- Holds down a silicone sheet with six air bladders, and forms the rear wall of a slot into which a film pouch slides from above.
- Datum: x from the middle, z up from the lower edge of the plate behind (mm). The plate is 140 wide; a ledge limits height to z 67.5.
- Bladders, width × height, centred at z 30: 15.6 × 29.6 at x 50; 11.6 × 21.6 at x 32, 14, −4, −22; 27.6 × 39.6 at x −45. They stand 2.8 proud of the plate at rest, and must swell into the slot at 1.2 bar.
- A bead reaches 1.5 beyond each bladder. It stands 0.5 proud, and must be pressed level with the plate.
- Moving 3 mm rods pass at x 41, 23, 5, −13, −31, z 51.
- M3 threads in the plate: (54,55), (32,58), (−4,58), (−55,57), (23,11), (−22,11).
- A front plate bears on the outer 8 mm at each end; its M3 screws pass at x ±66, z 6 and 52.
- Wiped with water, ethanol, dilute bleach.
- 1,000 yearly.

The sheet seals only if every bead is pressed level, even between neighbouring bladders, where as little as 3 mm of metal remains. Stainless steel 304 is nearly three times as stiff as aluminium, and needs no coating against water and ethanol; bleach is to be tested. A flat plate with many openings suits laser cutting; countersinks and bevel follow.

- **Thickness:** 3.04 mm. Bladders at rest stand 2.8 mm high, so they stay 0.24 mm behind the slot's surface and the film slides past them.
- **Windows:** each clears its bladder by 0.2 mm all round, so the metal still covers 1.3 mm of the bead's 1.5.
- **Screws:** six, spread above and below the bladders. Their countersinks are on the slot's side, so no head stands in the film's way.
- **Rod holes:** 4 mm, which leaves 0.5 mm round each rod. The rods don't rub on the steel.
- **Top edge:** bevelled 2.5 mm deep, at 30° to the face, to lead the film in.

The part in OpenSCAD (millimetres):

```openscad
// Bladder frame. Height runs along y here, and is the brief's z plus 56; z runs from the slot's face, at 0, to the plate behind.

$fn = 96;
eps = 0.01;

CLEAR_3 = 3.4;
FRAME_T = 3.04;
PLATE_HALF = 70;
PLATE_FOOT = 56;
LEDGE_Z = 123.5;
FRAME_LEAD_IN = 2.5;
LEAD_ANGLE = 30;
PITCH = 9;
SEAL_Z = 107;
BLISTER_Z = 86;
SEALS = [for (k = [0:4]) [41 - 2 * PITCH * k, SEAL_Z]];
ARRAY = [-45, BLISTER_Z];
BLISTERS = [[50, 16, 30], for (k = [0:3]) [32 - 2 * PITCH * k, 12, 22]];  // x, width, height: lysis, wash, beads, first PCR, dilution
BLADDERS = concat(BLISTERS, [[ARRAY[0], 28, 40]]);
ROD_D = 3;
FRAME_SCREWS = [[54, 111], [32, 114], [-4, 114], [-55, 113], [23, 67], [-22, 67]];
HEATER_SCREWS = [for (x = [-66, 66], z = [62, 108]) [x, z]];
SINK_R = 3.45;

// Cylinders from z0 to z1.
module rods(points, d, z0, z1) {
    for (p = points)
        translate([p[0], p[1], z0])
            cylinder(d = d, h = z1 - z0);
}

module plate_plan(top) {
    translate([-PLATE_HALF, PLATE_FOOT])
        square([2 * PLATE_HALF, top - PLATE_FOOT]);
}

module bladder_plan() {
    for (b = BLADDERS)
        translate([b[0], BLISTER_Z])
            hull()
                for (side = [-1, 1])
                    translate([0, side * (b[2] - b[1]) / 2])
                        circle(d = b[1]);
}

// The wedge that is taken off the plate's top edge, so deep into the plate from the slot's face.
module mouth(depth) {
    translate([-PLATE_HALF - eps, 0, 0])
        rotate([90, 0, 90])
            linear_extrude(2 * PLATE_HALF + 2 * eps)
                polygon([
                    [LEDGE_Z - (depth + eps) / tan(LEAD_ANGLE), -eps],
                    [LEDGE_Z + eps, -eps],
                    [LEDGE_Z + eps, depth + eps * tan(LEAD_ANGLE)]
                ]);
}

// A through hole with a 90 degree countersink in the face at z = 0.
module countersunk_hole() {
    translate([0, 0, -eps]) {
        cylinder(d = CLEAR_3, h = FRAME_T + 2 * eps);
        cylinder(r1 = SINK_R + eps, r2 = 0, h = SINK_R + eps);
    }
}

difference() {
    linear_extrude(FRAME_T)
        plate_plan(LEDGE_Z);
    mouth(FRAME_LEAD_IN);
    translate([0, 0, -eps])
        linear_extrude(FRAME_T + 2 * eps)
            bladder_plan();
    rods(concat(SEALS, HEATER_SCREWS), ROD_D + 1, -eps, FRAME_T + eps);
    for (p = FRAME_SCREWS)
        translate([p[0], p[1], 0])
            countersunk_hole();
}
```
